Two upright plates hold a toy robot's motor, and above the motor nothing yet keeps them apart. This small piece must set the gap there at 6 mm and stop the plates from leaning or twisting towards each other as the motor shakes.

Measure from the middle of the gap. The plates' inner faces are 3 mm to each side, and each plate is 3 mm thick. Both have a level slot, 8.2 mm wide and 3.2 mm high, at the same height. The plates are 18.5 mm wide there, and the piece shouldn't stick out past their edges or outer faces. It is pushed in by hand from one side, and the second plate then goes over it. The yearly need is 1,000, and the robot stays indoors.

Two shoulders set the gap and two tenons hold the place, all in one flat outline. I laser-cut it from 3 mm MDF, which fits the 3.2 mm slots and leaves room for glue.

The shoulders are 6 mm apart, so both plates stop against them. They are 17 mm wide, just inside the plates' 18.5 mm. With a tenon of 8 mm, that leaves 4.5 mm of shoulder on each side to bear on the plate, which is what resists twisting.

Over the tenons the piece is 12 mm long and ends flush with both outer faces. The tenon corners have a chamfer of 0.5 mm, because the second plate has to find its slot while it is being pressed over the motor. The outline is the same both ways round, so it can't be put in wrong.

The part in OpenSCAD (millimetres):

```openscad
// Top spacer.

$fn = 96;

BOARD = 3;  // set to each batch as measured
KEY_LEAD = 0.5;
FRONT_CHEEK_Y = -19;
REAR_CHEEK_Y = -10;
CHEEK_GAP = REAR_CHEEK_Y - FRONT_CHEEK_Y - BOARD;
SPACER_W = 17;
SPACER_TENON_W = 8;

module chamfered_rectangle(w, h, c) {
    hull() {
        square([w - 2 * c, h], center = true);
        square([w, h - 2 * c], center = true);
    }
}

module spacer() {
    linear_extrude(height = BOARD)
        union() {
            chamfered_rectangle(SPACER_TENON_W, CHEEK_GAP + 2 * BOARD, KEY_LEAD);
            square([SPACER_W, CHEEK_GAP], center = true);
        }
}

spacer();
```
